Behind a 1.7 mm plastic deck, something has to lock the stem of a swivelling hook that has been pushed through a 10.3 mm hole. With the deck's back face as datum, the stem has a neck 7 mm in diameter and 3.2 mm long, then a 10 mm knob; the deck's back is flat for 13 mm around the stem's axis, and the hook must still turn. An 80 N tug on the hook is levered up to about 500 N along the stem, and the 30,000 needed a year are fitted by hand, from the side, without tools.

Side entry by hand suggests a horseshoe washer that snaps over the neck. I mould it in nylon, PA6, which is stiff under load and springy enough for the jaws; a plain two-plate tool does it.

It is 3 mm thick, which leaves 0.2 mm of end play in the neck, and the 7.2 mm seat lets the stem turn. The jaws narrow to 6.3 mm, so they must open 0.7 mm to pass the neck and then close behind it. Their mouth flares 15 degrees a side to find the stem. A 3 mm relief slot runs back from the seat and leaves a 4.5 mm bridge, so that the jaws can spread.

The knob bears on about 22 mm², which at 500 N averages 23 MPa, under the 40 or so at which moist nylon yields. The 22 mm outside diameter reaches almost 6 mm beyond the hole all round, except at the mouth, and spreads the pull over the deck.

The part in OpenSCAD (millimetres):

```openscad
// Retainer. A horseshoe washer: its jaws spread over the stem's neck and close behind it, and the knob bears on its face.

$fn = 96;

RETAINER_D = 22;
RETAINER_T = 3;
SEAT_D = 7.2;
JAW_W = 6.3;
JAW_FLARE = 15;
RELIEF_W = 3;
BRIDGE = 4.5;
TIP_R = 1.5;

jaw_top = -sqrt(pow(SEAT_D, 2) - pow(JAW_W, 2)) / 2 + 0.05;
jaw_bottom = jaw_top - RETAINER_D / 2;
mouth_w = JAW_W + RETAINER_D * tan(JAW_FLARE);

module mouth() {
    polygon([
        [-mouth_w / 2, jaw_bottom],
        [mouth_w / 2, jaw_bottom],
        [JAW_W / 2, jaw_top],
        [-JAW_W / 2, jaw_top],
    ]);
}

module relief() {
    hull()
        for (side = [-1, 1])
            translate([0, side * (RETAINER_D - 2 * BRIDGE - RELIEF_W) / 2])
                circle(d = RELIEF_W);
}

module retainer() {
    linear_extrude(RETAINER_T)
        difference() {
            // Only the outer tips of the jaws are rounded
            offset(r = TIP_R)
                offset(delta = -TIP_R)
                    difference() {
                        circle(d = RETAINER_D);
                        mouth();
                    }
            circle(d = SEAT_D);
            relief();
        }
}

retainer();
```
